Design the drone's spray tank: 10 litres, with a visible full mark. Datum: the ground under the drone's centre, nose toward -y, z up.

- Hangs from level lugs at (±182, ±75), z 330, by M6 screws from below; allow 1.5 mm of scatter
- Legs beside these lugs: 430 mm clear at z 306, 365 mm at z 408
- Battery tray: M4 at (±118, -56) and (±118, 76), z 364. The pack, 163 mm wide, leaves aft; straps pass under it
- Pump: M4 at (±52, 10) and (±52, 85), z 205, from below
- Filler neck: 104 mm hole at (0, -255), z 412. Outlet neck: 36 mm hole at (0, -122), z 188. Level switch: 16 mm hole in a 3 mm wall at (0, -45), z 205
- Radar: M4, four on 92 x 56 mm facing forward and 33 degrees down, two 66 mm apart above

Farm chemicals, sun, slosh. Landings put 130 N on each lug. 200 a year.

A closed, hollow shape with pockets on top and below, 200 a year, suits rotational moulding: no core, and a mould that takes no pressure. HDPE resists farm chemicals and lets the level show. The wall is 3 mm.

The battery takes the middle, so the liquid goes round it. A well with its floor at z 364 carries the tray and is open aft. Under it a 206 mm wide trough lets the straps through, drains aft and parts about 4 of the 10 litres left and right, which curbs their slosh; the liquid ahead of the trough and under it stays undivided. A nose under the filler adds volume. The tank holds 10 L at a mark 378 mm up and 11.2 L to the brim.

The floor leads to a sump 17 mm deeper, for the outlet. Each lug is a hollow block, 28 mm thick, between two pockets, with a 13 mm hole: a 10 mm sleeve round the screw can shift 1.5 mm each way.

Fourteen blind pockets take the M4 inserts. The well, the trough and the lugs' pockets have 3 degrees of draft and edges are rounded, so that powder flows and the wall stays even. The three openings are cut afterwards.

The part in CadQuery (millimetres):

```python
"""Tank. Holds 10 litres to its mark and 11.2 to the brim."""

import math
import cadquery as cq

UP, DOWN = (0, 0, 1), (0, 0, -1)
SKID_X = 320
LEG_Y = 75
TANK_WALL, TANK_ROUND, TANK_RIM, TANK_TOP, TANK_WAIST, TANK_FLOOR = 3, 12, 6, 408, 306, 205
SHOULDER, BROW, CHIN = (211, -116, TANK_WAIST), (66, -250, 392), (72, -212, 270)
HIP, TAIL, TAIL_TOP, HEEL = (211, 116, TANK_WAIST), (150, 140, TANK_WAIST), 132, (0, 108, TANK_FLOOR)
STERN = (HEEL, (1, *HEEL[1:]), TAIL)
TOP_FRONT, TOP_REAR, BELLY = (160, -60, TANK_TOP), (160, 112, TANK_TOP), (60, -110, 222)
WING_FACETS = [
    (TOP_FRONT, TOP_REAR, (0, 0, TANK_TOP)),
    (TOP_FRONT, TOP_REAR, SHOULDER),
    (TOP_FRONT, SHOULDER, BROW),
    (SHOULDER, BROW, CHIN),
    (SHOULDER, CHIN, BELLY),
    (SHOULDER, HIP, BELLY),
    (HIP, TAIL, TOP_REAR),
    (HIP, TAIL, (HIP[0], 100, BELLY[2])),
    (TAIL, (0, *TAIL[1:]), (0, TAIL_TOP, TANK_TOP)),
    STERN,
    (BELLY, (0, 0, BELLY[2]), (0, 1, BELLY[2])),
    ((0, -154, BELLY[2]), (1, -154, BELLY[2]), (0, -254, 312)),
]
JAW_LOW, JAW_HIGH = (0, -178, TANK_FLOOR), (0, -232, 288)
KEEL_FACETS = [
    ((0, 0, TANK_FLOOR), (1, 0, TANK_FLOOR), (0, 1, TANK_FLOOR)),
    ((0, JAW_HIGH[1], 330), (1, JAW_HIGH[1], 330), (0, TAIL[1], 296)),
    ((96, 0, TANK_FLOOR), (96, 1, TANK_FLOOR), (140, 0, 280)),
    (JAW_LOW, (1, *JAW_LOW[1:]), JAW_HIGH),
    ((74, *JAW_LOW[1:]), (50, *JAW_HIGH[1:]), (96, -120, TANK_FLOOR)),
    STERN,
]
NOSE_Y, NOSE_D, NOSE_TOP, NOSE_SLOPE, NOSE_ROUND = -255, 136, 412, 42, 8
SUMP_Y, SUMP_Z, SUMP_D = -122, 188, 70
WELL_HALF, WELL_FRONT, WELL_Y, WELL_Z, WELL_DRAFT = 133, -85, 10, 364, 3  # open to the rear
TROUGH_HALF, TROUGH_FRONT, TROUGH_Z, TROUGH_FALL, TROUGH_ROUND = 103, -130, 252, 3, (30, 8)
LUG_X = 182
LUG_TOP = 330
LUG_SEAT = 302
LUG_NOTCH = (162, 40)
LUG_HOLE = 13
TRAY_BAR_Y = 66
TRAY_SCREWS = [(x, y) for x in (-118, 118) for y in (-TRAY_BAR_Y, TRAY_BAR_Y)]
FILLER_BORE = 98
OUTLET_BORE = 30
LEVEL_AT = (0, -45)
LEVEL_D = 16
FILL_Z, FILL_MARK = 378, (50, 2, 0.5, 25)  # the level of 10 litres, under the filler: angle, height, depth, run-out
PUMP_INSERTS = [(x, y) for x in (-52, 52) for y in (10, 85)]


def peg(point, d, length):
    return cq.Workplane("XY", origin=point).circle(d / 2).extrude(length)


def tilted(angle):
    """Straight up, leaning to the rear by the angle."""
    return cq.Vector(0, math.sin(math.radians(angle)), math.cos(math.radians(angle)))


def keep_side(body, point, way):
    """The part of the body that lies beyond a plane."""
    return body.intersect(cq.Workplane(cq.Plane(point, normal=way)).rect(4000, 4000).extrude(4000))


def seam(body, tool):
    """The edges of the body where the faces of the tool have cut across others."""
    edges = body.edges().vals()
    middles = [cq.Vertex.makeVertex(*e.positionAt(0.5).toTuple()) for e in edges]
    to_faces = cq.Compound.makeCompound(tool.faces().vals()).distances(*middles)
    to_edges = cq.Compound.makeCompound(tool.edges().vals()).distances(*middles)
    return body.newObject([e for e, f, g in zip(edges, to_faces, to_edges) if f < 0.01 < g])


def faceted(facets, inside, radius, inset=0):
    """A convex body, alike left and right, with all edges rounded; inset gives the same body so much smaller all round."""
    block = cq.Workplane("XY", origin=inside).box(1200, 1200, 1200)
    for corners in facets:
        for hand in (1, -1):
            a, b, c = (cq.Vector(hand * x, y, z) for x, y, z in corners)
            inward = (b - a).cross(c - a).normalized()
            inward = inward * math.copysign(1, inward.dot(cq.Vector(inside) - a))
            if hand > 0 or abs(inward.x) > 1e-6:
                block = keep_side(block, a + inward * radius, inward)
    skin = block.solids().val().shell([], radius - inset)
    return cq.Workplane(obj=cq.Solid.makeSolid(max(skin.Shells(), key=lambda s: s.Area())))


def window(radius, width, angle, middle):
    """An arc-shaped slot with round ends, under the filler."""

    def at(r, turn, ahead=0):
        turn = math.radians(turn)
        return (r * math.cos(turn) - ahead * math.sin(turn), r * math.sin(turn) + ahead * math.cos(turn))

    first, last = middle - angle / 2, middle + angle / 2
    inner, outer = radius - width / 2, radius + width / 2
    return (
        cq.Workplane("XY", origin=(0, NOSE_Y, FILL_Z))
        .moveTo(*at(inner, first))
        .threePointArc(at(inner, middle), at(inner, last))
        .threePointArc(at(radius, last, width / 2), at(outer, last))
        .threePointArc(at(outer, middle), at(outer, first))
        .threePointArc(at(radius, first, -width / 2), at(inner, first))
        .close()
    )


LUGS = [(x, y) for x in (-LUG_X, LUG_X) for y in (-LEG_Y, LEG_Y)]
CHIN_WAY = tilted(NOSE_SLOPE)
JAW_RUN = (cq.Vector(JAW_HIGH) - cq.Vector(JAW_LOW)).normalized()
JAW_WAY = cq.Vector(0, JAW_RUN.z, -JAW_RUN.y)
CHIN_RUN = cq.Vector(0, -CHIN_WAY.z, CHIN_WAY.y)
FRONT_INSERTS = [(cq.Vector(JAW_LOW) + JAW_RUN * s + cq.Vector(x, 0, 0), JAW_WAY, 4, 8) for s in (16, 72) for x in (-46, 46)]
FRONT_INSERTS += [(cq.Vector(JAW_HIGH) + CHIN_RUN * 18 + cq.Vector(x, 0, 0), CHIN_WAY, 4, 8) for x in (-33, 33)]
TANK_INSERTS = FRONT_INSERTS + [(cq.Vector(x, y, TANK_FLOOR), cq.Vector(UP), 4, 8) for x, y in PUMP_INSERTS] + [(cq.Vector(x, WELL_Y + y, WELL_Z), cq.Vector(DOWN), 4, 8) for x, y in TRAY_SCREWS]
FILLER_HOLE, OUTLET_HOLE = FILLER_BORE + 6, OUTLET_BORE + 6


def tank_nose(inset):
    width = NOSE_D - 2 * inset
    nose = (
        cq.Workplane("XY", origin=(0, NOSE_Y + 20, TANK_WAIST - 50))
        .slot2D(40 + width, width, 90)
        .extrude(NOSE_TOP - TANK_WAIST + 50 - inset)
    )
    nose = keep_side(nose, cq.Vector(JAW_HIGH) + CHIN_WAY * inset, CHIN_WAY)
    chin = nose.faces(cq.selectors.ParallelDirSelector(CHIN_WAY)).edges("not <Z")
    return nose.faces(">Z").edges().add(chin).fillet(NOSE_ROUND - inset)


def tank_sump(inset):
    radius = SUMP_D / 2 - inset / 2
    cone = cq.Solid.makeCone(radius, radius + 18, 24, pnt=cq.Vector(0, SUMP_Y, SUMP_Z + inset))
    return cq.Workplane(obj=cone).faces("<Z").edges().fillet(NOSE_ROUND - inset)


def drafted(x0, x1, y0, y1, z, radius, way, length, taper):
    """A rounded rectangle at z, drawn out up or down with a draft."""
    plan = cq.Sketch().rect(x1 - x0, y1 - y0).vertices().fillet(radius)
    plane = cq.Plane(((x0 + x1) / 2, (y0 + y1) / 2, z), (1, 0, 0), (0, 0, way))
    return cq.Workplane(plane).placeSketch(plan).extrude(length, taper=taper)


def tank_recess(x0, x1, y0, y1, z, inset, way=1):
    """A drafted pocket with its floor at z, from above, or with way -1 from below."""
    recess = drafted(
        x0 - inset, x1 + inset, y0 - inset, y1 + inset, z - way * inset,
        10 + inset, way, NOSE_TOP - LUG_TOP + 10, -WELL_DRAFT,
    )
    return recess.faces("<Z" if way > 0 else ">Z").edges().fillet(4 + inset)


def tank_trough(inset):
    """Under the battery, and open to the rear: it sheds rain and spills aft, parts the liquid left and right against slosh, and lets a hand reach the straps."""
    half, front = TROUGH_HALF + inset, TROUGH_FRONT - inset
    plan = (-half, half, front, front + 2 * SKID_X, WELL_Z, TROUGH_ROUND[0] + inset)
    trough = drafted(*plan, -1, WELL_Z - TANK_FLOOR, WELL_DRAFT)
    trough = trough.union(drafted(*plan, 1, NOSE_TOP - WELL_Z + 10, -WELL_DRAFT))
    way = tilted(TROUGH_FALL)
    trough = keep_side(trough, cq.Vector(0, 0, TROUGH_Z) - way * inset, way)
    return trough.faces("<Z").edges().fillet(TROUGH_ROUND[1] + inset)


def tank_bay(inset):
    """The trough, with a ledge on each side for the battery tray."""
    well = tank_recess(-WELL_HALF, WELL_HALF, WELL_FRONT, SKID_X, WELL_Z, inset)
    bay = tank_trough(inset).union(well)
    return seam(bay, well).fillet(TANK_RIM - inset)


def mould_pin(d, length, inset):
    pin = peg((0, 0, -1), d + 2 * inset, length + inset + 1)
    return pin.faces(">Z").edges().fillet(0.45 * d + inset)


def tank_form(inset):
    """The mould's cavity, or with an inset of one wall the room inside."""
    form = (
        faceted(WING_FACETS, (0, 0, 330), TANK_ROUND, inset)
        .union(faceted(KEEL_FACETS, (0, 0, 250), TANK_ROUND, inset))
        .union(tank_nose(inset))
        .union(tank_sump(inset))
    )
    bay = tank_bay(inset)
    form = seam(form.cut(bay), bay).fillet(TANK_RIM - inset)
    for x, y in LUGS:
        near, far = sorted(math.copysign(v, x) for v in (LUG_NOTCH[0], SKID_X))
        for z, way in ((LUG_TOP, 1), (LUG_SEAT, -1)):
            notch = tank_recess(near, far, y - LUG_NOTCH[1] / 2, y + LUG_NOTCH[1] / 2, z, inset, way)
            form = seam(form.cut(notch), notch).fillet(TANK_RIM - inset)
    for x, y in LUGS:
        form = form.cut(peg((x, y, LUG_SEAT - 1), LUG_HOLE + 2 * inset, LUG_TOP - LUG_SEAT + 2))
    for at, way, thread, length in TANK_INSERTS:
        pin = mould_pin(thread + 1, length + 3, inset).val()
        form = form.cut(cq.Workplane(obj=pin.moved(cq.Location(cq.Plane(at, normal=way)))))
    return form


angle, height, depth, run_out = FILL_MARK
mark = window(NOSE_D / 2 - depth + run_out, 2 * run_out, angle, -90).extrude(height / 2, both=True)
tank = (
    tank_form(0)
    .cut(tank_form(TANK_WALL))
    .cut(peg((0, NOSE_Y, NOSE_TOP), FILLER_HOLE, -2 * TANK_WALL))
    .cut(peg((0, SUMP_Y, SUMP_Z), OUTLET_HOLE, 2 * TANK_WALL))
    .cut(peg((*LEVEL_AT, TANK_FLOOR), LEVEL_D, 2 * TANK_WALL))
    .cut(mark)
)

result = tank
```
